Steel pins end the travel of two joints on a robot arm. Something soft has to lie between each pin and the steel or iron that strikes it, so that a slow touch neither clangs nor chips the paint.
- Pins: 26 mm across; the shorter one stands out 66 mm.
- The striker's face comes to 16 mm from the pin's axis at the set stop angle.
- Hardest regular push: 11 kN, over about 20 mm of the pin's length, at 113 mm from the joint's axis.
- The stop angle may shift by no more than 2 degrees under load.
- It must stay on by itself, and be replaced by hand along with a bent pin.
- 600 a year.

A length of extruded TPU tube does all of this, so the only work is sawing it to 64 mm. On the shorter pin that leaves 1 mm bare at each end.

The outside is 32, to meet the striker at 16 mm. The bore is 25.5, half a millimetre under the pin, so the sleeve grips without glue or a clip and still pulls off by hand.

That makes the wall 3.25 mm. Even if it were crushed flat, the joint would turn only 3.25 / 113 rad, or 1.6 degrees, further. The striker's face is flat, so it bears on a strip of the round sleeve; even with the sleeve crushed down to the pin, that strip is only 2 × √(16² − 13²), or 19 mm, wide. The push of 11 kN on 20 × 19 mm is 29 MPa on average, and more along the middle. The sleeve only softens the touch; the pin behind it carries the force.

The part in CadQuery (millimetres):

```python
"""Stop sleeve."""

import cadquery as cq

STOP_SLEEVE_D = 32
STOP_L = 66
STOP_D = 26
STOP_SQUEEZE = 0.5


STOP_SLEEVE_Z = (1, STOP_L - 1)


def make_stop_sleeve():
    """A stop pin's buffer."""
    z0, z1 = STOP_SLEEVE_Z
    return (
        cq.Workplane("XY", origin=(0, 0, z0))
        .circle(STOP_SLEEVE_D / 2)
        .circle((STOP_D - STOP_SQUEEZE) / 2)
        .extrude(z1 - z0)
    )


result = make_stop_sleeve()
```
